Six of these carry the rotors of a camera aircraft, so 600 are needed a year. Distances run from the inner end.

- The hub grips it with two clamps, 6 mm wide, centred at 4 and 44 mm. Two more at 292 and 342 mm carry the motor. All four are bored 16.05 mm and close on a 16 mm round.
- Each clamp has a 2 mm spring pin from above, reaching 2 mm below the top of the round. The pins set the rotor upright and at its radius.
- The rotor, at 317 mm, pulls up with 18 N and twists with 0.31 N m about its own upright axis.
- Two 2.6 mm power leads and a 1.6 mm signal lead, in a sleeve, run from the hub to a speed controller on top, between 224 and 285 mm. They must be hidden and come up beneath it.
- A rubber cap closes the outer end and grips its last 4.6 mm, beyond the outermost clamp.
- Outdoor use, dry weather; low weight matters.

Hidden leads and a 16 mm round clamp point to a tube. Drawn 6061-T6 with a 1 mm wall leaves a 14 mm bore for the leads and weighs about 45 g at 350 mm long.

Bending is greatest at the outer face of the second hub clamp: 18 N x 270 mm on a section modulus of 166 mm³ gives 29 MPa. Even tripled beside a pin hole, that is far below the yield of about 275 MPa.

The leads rise through a slot 22 x 9 mm, centred at 232 mm under the controller. It cuts the top wall only. The modulus there drops to about 87 mm³, but so does the lever, to 96 mm, and the stress is 20 MPa.

The four 2 mm pin holes also pass through the top wall only. Slot and holes are milled in one set-up, because any twist between them would tilt the rotor. Anodising finishes the tube.

The model, in FreeCAD:

```python
"""Arm. It runs along x from its inner end at the origin, top toward +z.

ROTOR_R, WIRE_SLOT_R and ROOT_CLAMPS count from the hub's centre, ARM_ROOT further in, and TIP_CLAMPS from the rotor's axis."""

import FreeCAD as App
import Part
from FreeCAD import Vector

ROTOR_R = 375
PIN_D = 2
ARM_D, ARM_WALL, ARM_ROOT, ARM_L = 16, 1, 58, 350
WIRE_SLOT_R, WIRE_SLOT_L, WIRE_SLOT_W = 290, 22, 9  # the leads rise here, under the speed controller
ROOT_CLAMPS = (62, 102)
TIP_CLAMPS = (-25, 25)
CLAMP_PLACES = (*ROOT_CLAMPS, *[ROTOR_R + x for x in TIP_CLAMPS])

arm = Part.makeCylinder(ARM_D / 2, ARM_L).cut(Part.makeCylinder(ARM_D / 2 - ARM_WALL, ARM_L))
arm.rotate(Vector(0, 0, 0), Vector(0, 1, 0), 90)

x = WIRE_SLOT_R - ARM_ROOT
r = WIRE_SLOT_W / 2
h = WIRE_SLOT_L / 2 - r
slot = Part.Wire([
    Part.LineSegment(Vector(x - h, -r, 0), Vector(x + h, -r, 0)).toShape(),
    Part.Arc(Vector(x + h, -r, 0), Vector(x + h + r, 0, 0), Vector(x + h, r, 0)).toShape(),
    Part.LineSegment(Vector(x + h, r, 0), Vector(x - h, r, 0)).toShape(),
    Part.Arc(Vector(x - h, r, 0), Vector(x - h - r, 0, 0), Vector(x - h, -r, 0)).toShape(),
])
cuts = [Part.Face(slot).extrude(Vector(0, 0, ARM_D))]
cuts += [Part.makeCylinder(PIN_D / 2, ARM_D, Vector(p - ARM_ROOT, 0, 0)) for p in CLAMP_PLACES]

result = arm.cut(cuts)
Part.show(result)
```
